A servo drives a gantry's main shaft through a short toothed belt. This case carries the servo and encloses the belt. Datum: the shaft's axis, and the mounting face z = 0; x points to the servo.

- Mounting: a bored seat 35 across and 3.5 deep about the shaft; M4 screws on a 44 mm square, turned 3° to x. The 15 mm shaft ends at z = 31.
- Wheel with belt: 98 across, belt from z = 14 to 29. The heads of the wheel's clamping screws reach z = 33.
- Servo: from below, at x = 107.8; spigot 50 × 3, four M5 on a 70 circle. Its screws enter a loose steel plate, 62 square and 6 thick, inside the case.
- The servo must move 7 mm in to fit the belt and 2 out to tighten it, by an M4 screw.
- Belt pull up to 245 N.
- A removable lid closes it.
- It may reach 69 mm to either side of the shaft, and less than 60 mm behind it (toward -x), where a cable tray and its connector box end.
- Indoors, dusty. 200 a year.

The case sets the distance between two shafts, so its floor has to be flat and its spigot true. I mill it from 6061-T6 plate.

The plan follows the belt: a radius of 57 about the wheel, tapering to a square end 77 wide at the servo. Walls of 6 mm leave 2 mm round the belt, and 1.5 beside the loose plate. The case is 35 deep, so wheel and shaft end stay inside.

A 3 mm spigot centres it on the shaft. The four mounting screws are sunk 4 mm into the 7 mm floor, so their heads are flush under the wheel.

For the servo, the spigot's opening and the four bolt holes are slots, each 9 mm longer than wide. On the wheel's side their ends stay open beside the servo, by up to 6.5 mm, so some dust can enter. A hole in the end wall, level with the loose plate, takes the tightening screw. Six M3 threads in the rim hold the lid.

The model, in build123d:

```python
"""Transfer case."""

import math
from types import SimpleNamespace as Sizes
from typing import NamedTuple
from build123d import *

UP = (0, 0, 1)
DOWN = (0, 0, -1)
BACK = (-1, 0, 0)
LOW = (Align.CENTER, Align.CENTER, Align.MIN)
BOTH = (-1, 1)
PITCH = {2.5: 0.45, 3: 0.5, 4: 0.7, 5: 0.8, 12: 1.5}  # ISO metric coarse, and M12 x 1.5
CLEARANCE = {2.5: 2.9, 3: 3.4, 4: 4.5, 5: 5.5}
COUNTERBORE = {2.5: 5, 3: 6, 4: 8, 5: 9.5}
SUNK_HEAD = {3: (6.72, 1.86, 2)}  # ISO 10642
DRILL_POINT = 118
LEAD_IN = 0.5  # chamfer on the spigot's edge
BEARING = {"6202": (15, 35, 11), "6000": (10, 26, 8), "608": (8, 22, 7), "696": (6, 15, 5), "7001": (12, 28, 8), "708": (8, 22, 7)}
HTD5 = dict(pitch=5, back=1.17, land=0.57, tooth=[(0.58, 1.94), (1.07, 1.61), (1.44, 0.97), (1.8, 0)])
SHORT_BELT = Sizes(**HTD5, width=15)
FLANGE_60 = dict(frame=60, corner=6, circle=70, bolt=5, flange=7, spigot=(50, 3), shaft=(14, 30))
X_SERVO = Sizes(**FLANGE_60, watts=400, torque=(1.27, 3.9), grams=1600, body=125, band=14, encoder=(50, 16), aside=-17,
                power=Sizes(hood=(61, 95, 34, 13), at=80, plug=(48, 76, 14, 12)), signal=Sizes(hood=(113, 139, 30, 10), at=123, plug=(46, 73, 20, 16)))
HOUSING_SPIGOT, SPIGOT_PLAY = 3, 0.04  # the spigot's height, and its play in the seat, across
SLOT_SPARE = 2  # how much longer than wide slot_shape makes a slot; no hole of this part uses it
PINION_TEETH, WHEEL_TEETH, REDUCTION_TEETH = 20, 60, 85  # the servo's peak pulls 245 N; the belt bears 270, and is set to 100 N a run
CASE = Sizes(front=57, rear=40, half=38.5, corner=12, deep=35, floor=7, grip=3, wall=6, screws=22, shaft_hole=26, lid=1.5, slide=(-7, 2), belt=21.5, tilt=3)
NUT_PLATE = Sizes(side=62, corner=6, thick=6, hole=38)


class Holes(NamedTuple):
    """A set of like holes. depth is that of the full diameter, or of the thread."""
    kind: str  # drill, tap, ream, bore, mill or slot
    d: float
    into: tuple
    mouths: list
    depth: float
    through: bool = False
    screw: int = 0  # the screw that it clears
    head: tuple = ()  # counterbore: diameter, depth
    sink: float = 0  # countersink: diameter
    pilot: float = 0  # depth of a tap drill that runs on through
    lead: float = 1  # how far a reamer stops short of its drill
    along: tuple = ()  # the way that a slot is long

    @property
    def drilled(self):
        """How deep the drill goes."""
        spare = {"tap": 3 * PITCH.get(self.d, 0), "ream": self.lead}.get(self.kind, 0)
        return self.pilot or self.depth + (0 if self.through else spare)


def clear(screw, into, mouths, thick, grip=None, sunk=False):
    """Clearance holes; with grip, counterbored until so much is left."""
    head = (COUNTERBORE[screw], thick - grip) if grip else ()
    return Holes("drill", CLEARANCE[screw], into, mouths, thick, True, screw, head, SUNK_HEAD[screw][0] if sunk else 0)


def tapped(screw, into, mouths, depth, through=False, pilot=0):
    return Holes("tap", screw, into, mouths, depth, through, screw, pilot=pilot)


def slot_shape(holes):
    with BuildPart() as slot:
        with BuildSketch():
            SlotOverall(holes.d + SLOT_SPARE, holes.d)
        extrude(amount=holes.depth)
    return slot.part


def hole_shape(holes):
    """What one hole takes away, along z from its mouth."""
    r, rim = holes.d / 2, [(0, 0)]
    if max(map(abs, holes.into)) < 1:  # a slanted hole begins above its face
        rim = [(0, -r), (r, -r)]
    if holes.head:
        rim += [(holes.head[0] / 2, 0), (holes.head[0] / 2, holes.head[1]), (r, holes.head[1])]
    elif holes.sink:
        rim += [(holes.sink / 2, 0), (r, holes.sink / 2 - r)]
    else:
        rim += [(r, 0)]
    rim.append((r, holes.depth))
    if holes.through or holes.kind in ("bore", "mill"):
        rim.append((0, holes.depth))
    else:
        core = {"tap": r - PITCH.get(holes.d, 0) / 2, "ream": r - 0.1}.get(holes.kind, r)
        point = 0 if holes.pilot else core / math.tan(math.radians(DRILL_POINT / 2))
        rim += [(core, holes.depth), (core, holes.drilled)] * (core < r) + [(0, holes.drilled + point)]
    with BuildPart() as hole:
        with BuildSketch(Plane.XZ):
            Polygon(*dict.fromkeys(rim), align=None)
        revolve(axis=Axis.Z)
    return hole.part


def drill(table):
    """Cuts each set of holes in the table from the part that is being built."""
    for holes in table.values():
        shape = slot_shape(holes) if holes.along else hole_shape(holes)
        with Locations(*[Plane(mouth, x_dir=holes.along or None, z_dir=holes.into).location for mouth in holes.mouths]):
            add(shape, mode=Mode.SUBTRACT)


def round_pocket(d, into, mouth, depth, through=False):
    return Holes("mill", d, into, [mouth], depth, through)


def corners(x, y, z=0):
    return [(a * x, b * y, z) for a in BOTH for b in BOTH]


def pitch_radius(belt, teeth):
    return teeth * belt.pitch / (2 * math.pi)


def belt_centres(belt, teeth, n1, n2):
    """The distance between two pulleys at which an endless belt is taut."""
    r1, r2, centres = pitch_radius(belt, n1), pitch_radius(belt, n2), teeth * belt.pitch / 3
    for _ in range(30):
        a = math.asin((r1 - r2) / centres)
        centres = (teeth * belt.pitch - r1 * (math.pi + 2 * a) - r2 * (math.pi - 2 * a)) / (2 * math.cos(a))
    return centres


def bolt_square(servo, z=0, x=0):
    half = servo.circle / 2 * math.cos(math.radians(45))
    return [(x + a, b, z) for a, b, _ in corners(half, half)]


def polar(radius, degrees, x=0, y=0):
    return x + radius * math.cos(math.radians(degrees)), y + radius * math.sin(math.radians(degrees))


SERVO_AT = belt_centres(SHORT_BELT, REDUCTION_TEETH, WHEEL_TEETH, PINION_TEETH)
CASE_END = SERVO_AT + CASE.rear
CASE_CORNER_AT = (CASE_END - CASE.corner, CASE.half - CASE.corner)
CASE_SIDE = math.degrees(math.atan2(*CASE_CORNER_AT[::-1]) + math.acos((CASE.front - CASE.corner) / math.hypot(*CASE_CORNER_AT)))
CASE_SPIGOT = BEARING["6202"][1] - SPIGOT_PLAY
CASE_SCREWS = [(*polar(math.sqrt(2) * CASE.screws, angle + CASE.tilt), CASE.floor) for angle in range(45, 360, 90)]
LID_SCREWS = [(x, s * y) for x, y in (polar(CASE.front - CASE.wall / 2, 145), polar(CASE.front - CASE.wall / 2, CASE_SIDE),
                                      polar(CASE.corner - CASE.wall / 2, 45, *CASE_CORNER_AT)) for s in BOTH]
CASE_HOLES = {
    "shaft": round_pocket(CASE.shaft_hole, DOWN, (0, 0, CASE.floor), CASE.floor + HOUSING_SPIGOT, through=True),
    "housing": clear(4, DOWN, CASE_SCREWS, CASE.floor, CASE.grip),
    "jack": clear(4, BACK, [(CASE_END, 0, CASE.floor + NUT_PLATE.thick / 2)], CASE.wall),
    "lid": tapped(3, DOWN, [(x, y, CASE.deep) for x, y in LID_SCREWS], 8)}


def case_plan(inset=0):
    """Round about the wheel, and tapering to a square end at the servo."""
    big, small = CASE.front - inset, CASE.corner - inset
    with BuildSketch() as plan:
        with BuildLine():
            corner = CenterArc(CASE_CORNER_AT, small, 0, CASE_SIDE)
            side = Line(corner @ 1, polar(big, CASE_SIDE))
            mirror([corner, side], about=Plane.XZ)
            CenterArc((0, 0), big, CASE_SIDE, 360 - 2 * CASE_SIDE)
            Line(*[(CASE_END - inset, s * CASE_CORNER_AT[1]) for s in BOTH])
        make_face()
    return plan.sketch


holes = CASE_HOLES

pilot, bolt = X_SERVO.spigot[0] + 0.1, CLEARANCE[X_SERVO.bolt]
middle, slide = SERVO_AT + sum(CASE.slide) / 2, CASE.slide[1] - CASE.slide[0]
with BuildPart() as case:
    extrude(case_plan(), amount=CASE.deep, dir=UP)
    extrude(Plane.XY.offset(CASE.floor) * case_plan(CASE.wall), amount=CASE.deep, dir=UP, mode=Mode.SUBTRACT)
    with BuildSketch():  # the servo slides in these slots: in, until the belt passes the pinion's flange, and out by the jack screw
        with Locations((middle, 0)):
            SlotOverall(pilot + slide, pilot)
        with Locations(*bolt_square(X_SERVO, x=middle)):
            SlotOverall(bolt + slide, bolt)
    extrude(amount=CASE.floor, mode=Mode.SUBTRACT)
    with Locations((0, 0, -HOUSING_SPIGOT)):
        Cylinder(CASE_SPIGOT / 2, HOUSING_SPIGOT, align=LOW)
    chamfer(case.faces().sort_by(Axis.Z)[0].edges(), LEAD_IN)
    drill(holes)

result = case.part
```
